Six AA cells sit in a bought holder above a robot car's two motors. The part wanted here locates and insulates that holder. In mm: x from the car's front, y from its middle, z from the floor.

- Holder: x 59.4 to 105.4, y ±29, z 40 to 70; 160 g loaded. Its long sides have a lip at z 65. Live rivets, 5.2 across, stand out of both ends at x 67.4, 82.4 and 97.4, z 47.3 and 62.7; a fuse on two of them reaches y 30.3. It goes in and out from above by hand.
- Gearboxes: tops at z 35.2, inner faces at y ±19.7, from x 88.3. Through each come M3 screws at x 93.5: at z 32.75, needing a thread, and at z 15.25, with its own nut, 5.5 across flats.
- Side plates: aluminium, inner faces at y ±38.5. An arrow-shaped opening in each, within x 49 to 109 and z 44 to 67, faces the rivets.
- Lid: a rib at x 89.9 stands 0.3 above the holder's end walls.
- Floor plate: top at z 20, 3.1 holes at x 53, y ±19.
- Three leads, 2.4 thick, pass forward beside the holder.
- Loads: 50 N down on the holder's end walls near x 90; a 0.7 m fall in any direction.
- 10,000 a year.

The holder's live rivets need an insulating box, and the box needs clips, legs and bosses. ABS, moulded with a slide on each side, gives all of these in one piece.

A paper clip pushed through the side plate's arrow could short cells, so the walls beside the holder's ends rise to z 67 and have no windows. The upper rivets reach z 65.3: walls to z 60 would end 5.3 below their tops, and a 10.5 x 9 window in each side would bare a lower one.

The deck, 2 thick, lies 0.1 above the gearboxes. Runners stand on it under the holder's end walls, one pair at x 89.9, so the 50 N goes down into the gearboxes instead of bending the deck between them.

In front of the holder and behind it, walls rise to z 60. Guide ribs leave 0.2 lengthwise and 0.9 across, and open by about 2 in their top 6 or 7 mm, so the holder finds its way blind. Two springs, 2.5 thick at the root, hook 0.8 over its lip, 28 above the deck. Their strain, 1.5 x 2.5 x 0.8/28², is 0.4%, low enough for many cell changes. They give way at about 15 N, ten times the holder's weight, so in a fall onto the roof it is the lid's rib that keeps the holder in.

Each leg has an insert for the upper motor screw and forks round the lower nut with a 6.5 slot. Struts end 0.2 from the side plates and stop a sideways fall. Gaps 3 high under them take the leads. Two feet take the floor plate's screws.

The model, in CadQuery:

```python
"""Battery cradle."""

from math import radians, tan
import cadquery as cq

SHEET = 1.5
HALF = 40
INNER = HALF - SHEET
SILL = 20
TAIL = 142.5
AXLE_X, AXLE_Z = 114, 24
M3_CLEAR = 3.3
FOOT_X = 53
FOOT_Y = 19
GEAR_H = 22.4
GEAR_W = 18.8
MOTOR_HOLE_X = 20.5
MOTOR_HOLE_PITCH = 17.5
MOTOR_SCREWS = [(AXLE_X - MOTOR_HOLE_X, AXLE_Z + s * MOTOR_HOLE_PITCH / 2) for s in (-1, 1)]
DRAFT = 1
INSERT_D, INSERT_L, INSERT_WALL = 4, 4, 1.9  # heat-set brass inserts, M3
HOLDER_X = 82.4
HOLDER_Z = 55
HOLDER_W = 46
HOLDER_L = 58
HOLDER_H = 30
CELL_PITCH = 15
TROUGH_H = 20
HOLDER_FRONT, HOLDER_BACK = HOLDER_X - HOLDER_W / 2, HOLDER_X + HOLDER_W / 2
HOLDER_LOW = HOLDER_Z - HOLDER_H / 2
HOLDER_LIP = HOLDER_Z + TROUGH_H / 2
CRADLE_WALL, CRADLE_RIB, CRADLE_TOP, CRADLE_LEAD = 2, 1.5, 60, 6
DECK_Z = AXLE_Z + GEAR_H / 2 + 0.1
DECK_TOP, DECK_HALF = DECK_Z + CRADLE_WALL, INNER - 0.2
GUIDE_ROOM, WALL_ROOM, MOUTH_ROOM = (0.2, 0.9), (1.3, 2.2), (2.3, 3.3)
GUIDE_Y, SPRING_SPAN, SPRING_SLIT, SPRING_T, SPRING_BITE = 25, (7.5, 18.5), 4.2, 2.2, 0.8
STRUT_X, LEAD_WAY = (76, 95), 3
LEG_SPAN, LEG_T, LEG_SLOT = (85.3, 102), 2.5, 6.5
FOOT_D, FOOT_PILOT, FOOT_BORE = 6, 2.4, 10
END_TOP = 67  # the walls beside the holder's ends cover its live rivets


def box_points(u0, u1, v0, v1):
    return [(u0, v0), (u1, v0), (u1, v1), (u0, v1)]


def both_sides(points):
    """An outline that is symmetric about v = 0, from its upper half."""
    return [*points, *[(u, -v) for u, v in reversed(points)]]


def side_prism(points):
    """A side profile drawn across the car, between the side plates."""
    return cq.Workplane("XZ", origin=(0, INNER, 0)).polyline(points).close().extrude(2 * INNER)


def ruled(*sections, r=0):
    """A drafted solid through (height, outline) sections, with corner radius r."""
    wires = []
    for z, points in sections:
        wire = cq.Wire.makePolygon([(u, v, z) for u, v in points], close=True)
        wires.append(wire.fillet2D(r, wire.Vertices()) if r else wire)
    return cq.Workplane(obj=cq.Solid.makeLoft(wires, True))


def drafted_box(u0, u1, v0, v1, z0, z1, angle=DRAFT):
    """A box that narrows from z0 to z1."""
    d = abs(z1 - z0) * tan(radians(angle))
    return ruled((z0, box_points(u0, u1, v0, v1)), (z1, box_points(u0 + d, u1 - d, v0 + d, v1 - d)))


def span(side, a, b):
    """From a to b on that side of the middle, in rising order."""
    return sorted((side * a, side * b))


def turned(points):
    """A solid of revolution about z from (radius, z) points."""
    return cq.Workplane("XZ").polyline(points).close().revolve(360, (0, 0, 0), (0, 1, 0))


def screw_boss(root, tip, depth, across, pilot, bore_draft=0.6):
    """A drafted boss that hangs from z = root to tip, and its pilot hole for a tapping screw."""
    r = across / 2
    boss = turned([(0, root), (r + (root - tip) * tan(radians(0.6)), root), (r, tip), (0, tip)])
    hole = turned([(0, tip), (pilot / 2 + 0.3, tip), (pilot / 2, tip + 0.4),
                   (pilot / 2 - depth * tan(radians(bore_draft)), tip + depth), (0, tip + depth)])
    return boss, hole


FEET = [(FOOT_X, s * FOOT_Y) for s in (-1, 1)]


def round_holder(room, more=0.0):
    """The holder's plan, with room round it."""
    dx, dy = room[0] + more, HOLDER_L / 2 + room[1] + more
    return box_points(HOLDER_FRONT - dx, HOLDER_BACK + dx, -dy, dy)


BAY_FRONT, BAY_BACK, BAY_HALF = HOLDER_FRONT - WALL_ROOM[0], HOLDER_BACK + WALL_ROOM[0], HOLDER_L / 2 + WALL_ROOM[1]
DECK_BACK = BAY_BACK + CRADLE_WALL + 0.5
DECK = both_sides([(FOOT_X - 4, FOOT_Y + 4), (HOLDER_FRONT, DECK_HALF), (DECK_BACK, DECK_HALF)])
SPRING_FACE, SPRING_ROOT, SPRING_TIP, SPRING_TOP = HOLDER_FRONT - 0.15, HOLDER_FRONT - 0.45, HOLDER_FRONT + SPRING_BITE, HOLDER_LIP + 4.7
SPRING_NOSE = (SPRING_TIP, HOLDER_LIP + SPRING_BITE + 0.05)
SPRING_SIDE = [(SPRING_ROOT - SPRING_T - 0.3, DECK_TOP), (SPRING_ROOT, DECK_TOP), (SPRING_FACE, HOLDER_LIP - 0.1), SPRING_NOSE,
               (SPRING_TIP, SPRING_NOSE[1] + 0.35), (SPRING_TIP - 2, SPRING_TOP), (SPRING_FACE - SPRING_T, SPRING_TOP)]
UNDER_NOSE = [(SPRING_ROOT, DECK_Z), (SPRING_TIP + 2.5, DECK_Z), SPRING_NOSE, (SPRING_FACE, HOLDER_LIP - 0.1), (SPRING_ROOT, DECK_TOP)]
LEG_Y = INNER - GEAR_W


def spring_wide(side, outline):
    """A side profile, as wide as the spring on that side."""
    return side_prism(outline).intersect(drafted_box(0, TAIL, *span(side, *SPRING_SPAN), DECK_Z, SPRING_TOP + 1, 0.6))


def lead_way(side, x):
    """Under a strut, and through the deck's ledge below it."""
    return drafted_box(x - CRADLE_RIB, x + CRADLE_RIB, *span(side, BAY_HALF + CRADLE_WALL, HALF), DECK_Z, DECK_TOP + LEAD_WAY, 3)


def cradle_side_core(side):
    """The hole for the upper motor screw and its insert."""
    r, (x, z) = INSERT_D / 2, MOTOR_SCREWS[1]
    hole = turned([(0, HALF), (r, HALF), (r, -INSERT_L - 0.4), (M3_CLEAR / 2, -INSERT_L - 0.4), (M3_CLEAR / 2, -INSERT_L - 2), (0, -INSERT_L - 2)])
    return hole.rotate((0, 0, 0), (1, 0, 0), -90 * side).translate((x, side * LEG_Y, z))


def make_battery_cradle():
    """Guides, clips and insulates the battery holder. It lies on both gearboxes, its legs are fast to the motor screws and its feet to the floor plate,
    and its struts bear on the side plates and keep the module leads down"""
    (screw_x, nut_z), (_, insert_z) = MOTOR_SCREWS
    leg_low, half_rib, boss = AXLE_Z - GEAR_H / 2, CRADLE_RIB / 2, INSERT_D / 2 + INSERT_WALL
    fork = [(screw_x - LEG_SLOT / 2 - 0.1, leg_low - 1), (screw_x + LEG_SLOT / 2 + 0.1, leg_low - 1),
            (screw_x + LEG_SLOT / 2, nut_z + LEG_SLOT / 2), (screw_x - LEG_SLOT / 2, nut_z + LEG_SLOT / 2)]
    foot, pilot = screw_boss(DECK_Z, SILL, FOOT_BORE, FOOT_D, FOOT_PILOT)
    foot_core = turned([(0, SILL + FOOT_BORE), (1.6, SILL + FOOT_BORE), (1.7, DECK_TOP), (0, DECK_TOP)])
    deck = (
        cq.Workplane("XY", origin=(0, 0, DECK_Z))
        .polyline(DECK).close().extrude(CRADLE_WALL)
        .edges("|Z").edges(">>X[1]").fillet(2)
        .edges("|Z").edges("<X").fillet(3)
        .edges("|Z").edges(">X").fillet(1)
    )

    cradle = (
        ruled((DECK_TOP, round_holder(WALL_ROOM, CRADLE_WALL)), (END_TOP, round_holder(WALL_ROOM, CRADLE_WALL - 0.3)), r=2.5)
        .cut(ruled((DECK_TOP, round_holder(WALL_ROOM)), (END_TOP, round_holder(WALL_ROOM, 0.3)), r=0.8))
        .cut(drafted_box(FOOT_X, HOLDER_X, -SPRING_SPAN[1] - SPRING_SLIT, SPRING_SPAN[1] + SPRING_SLIT, END_TOP, DECK_TOP, 0.6))
        .union(deck)
    )
    # Ribs, which the holder's room cuts down to guides and runners
    for s in (-1, 1):
        cradle = cradle.union(drafted_box(BAY_FRONT - 1.4, BAY_BACK + 1.4, *span(s, GUIDE_Y - half_rib, GUIDE_Y + half_rib), DECK_TOP, CRADLE_TOP, 0.6))
        for x in (HOLDER_X - CELL_PITCH / 2, HOLDER_X + CELL_PITCH / 2):
            cradle = cradle.union(drafted_box(x - half_rib, x + half_rib, *span(s, GUIDE_Y, BAY_HALF + 1.4), DECK_TOP, END_TOP, 0.6))
    # Over the front and back walls only the end walls stand on, and lead the holder in across
    past_walls, end_room = WALL_ROOM[0] + CRADLE_WALL + 1, GUIDE_ROOM[1] + 0.2
    cradle = (
        cradle
        .cut(ruled((CRADLE_TOP, round_holder((past_walls, end_room))), (END_TOP, round_holder((past_walls, MOUTH_ROOM[1])))))
        .cut(ruled((HOLDER_LOW, round_holder(GUIDE_ROOM)), (CRADLE_TOP - CRADLE_LEAD, round_holder(GUIDE_ROOM, 0.15)),
                   (CRADLE_TOP, round_holder((MOUTH_ROOM[0], end_room)))))
    )
    for s in (-1, 1):
        cradle = cradle.union(spring_wide(s, SPRING_SIDE)).cut(spring_wide(s, UNDER_NOSE))
        for x in STRUT_X:
            strut = drafted_box(x - half_rib, x + half_rib, *span(s, BAY_HALF + 1, DECK_HALF), DECK_TOP, CRADLE_TOP - 2, 0.6)
            cradle = cradle.union(strut).cut(lead_way(s, x))
        # The leg takes the upper motor screw, and forks over the lower one's nut
        cradle = (
            cradle
            .union(drafted_box(*LEG_SPAN, *span(s, LEG_Y - LEG_T, LEG_Y), DECK_Z, leg_low, 0.6))
            .union(drafted_box(screw_x - boss, screw_x + boss, *span(s, LEG_Y - INSERT_L - 1.3, LEG_Y - 1), DECK_Z, insert_z - boss))
            .cut(cradle_side_core(s))
        )
    cradle = cradle.cut(side_prism(fork).edges("|Y").edges(">Z").fillet(3.1))
    for x, y in FEET:
        cradle = (
            cradle
            .union(foot.translate((x, y, 0)))
            .cut(pilot.translate((x, y, 0)))
            .cut(foot_core.translate((x, y, 0)))
        )
    return cradle


result = make_battery_cradle()
```
